- Grips the upper end of a suspension rod under a wheel yoke.
- The rod is ground to 45 mm. An M16 bolt draws its end against the underside of a 15 mm steel plate, which is the datum.
- Room: 80 mm across, and down to 60 mm below the plate.
- A side load on the tyre puts up to 3.4 kNm on the rod at the socket's mouth.
- Two sockets stand 370 mm apart in one yoke. Their rods must be parallel in the finished yoke, or the leg will bind.
- The yoke is an S355 weldment. The spindle that finishes it is light, so little metal may be left for it.
- 480 a year.

What sets the length is the pressure at the ends of the bore. If the socket alone takes the moment, the peak is 6M / (L² × d). At 35 mm long that is 370 MPa, over the steel's 355. At 55 mm it is 150 MPa, and that still fits the room below the plate.

The socket is turned from thick-walled S355 tube, which welds to the yoke without special care. It is 70 mm outside, so about 12 mm of wall remains round the rod.

Two bores finished before welding would not stay parallel. Each socket therefore goes in with a bore of 43 mm, and both are finished to 45.08 mm in one set-up afterwards. That leaves 0.08 mm for the rod to slip in. The edges are broken by 2 mm, so a lead-in remains after boring.

What sets the 43 mm is the pull of the welds. A bore of 44.5 mm would spare the spindle, but it leaves only 0.29 mm a side. A socket that ends 0.5 mm out of place, which is common in such a weldment, would then keep an unbored patch on one side, where the rod has no support. 43 mm leaves 1.04 mm a side, or between 0.54 and 1.54 mm round a socket that is 0.5 mm out. It comes off in six cuts, none deeper than 0.26 mm, which the light spindle still manages.

The part in OpenSCAD (millimetres):

```openscad
// Rod socket, drawn as finished in the yoke. Its mouth is z = 0, and the plate's underside is z = 55.

$fn = 96;

ROD_D = 45;
SOCKET_D = 70;
SOCKET_L = 55;

eps = 0.01;

// A plain sleeve with all four edges broken.
module sleeve(bore, d, length, edge = 0.5) {
    r = bore / 2;
    s = d / 2;
    rotate_extrude()
        polygon([
            [r + edge, 0], [s - edge, 0],
            [s, edge], [s, length - edge],
            [s - edge, length], [r + edge, length],
            [r, length - edge], [r, edge]
        ]);
}

ROD_SEAT = ROD_D + 0.08;

module rod_socket() {
    difference() {
        sleeve(ROD_D - 2, SOCKET_D, SOCKET_L, 2);  // as it is welded in, with stock to bore
        translate([0, 0, -eps])
            cylinder(d = ROD_SEAT, h = SOCKET_L + 2 * eps);
    }
}

rod_socket();
```
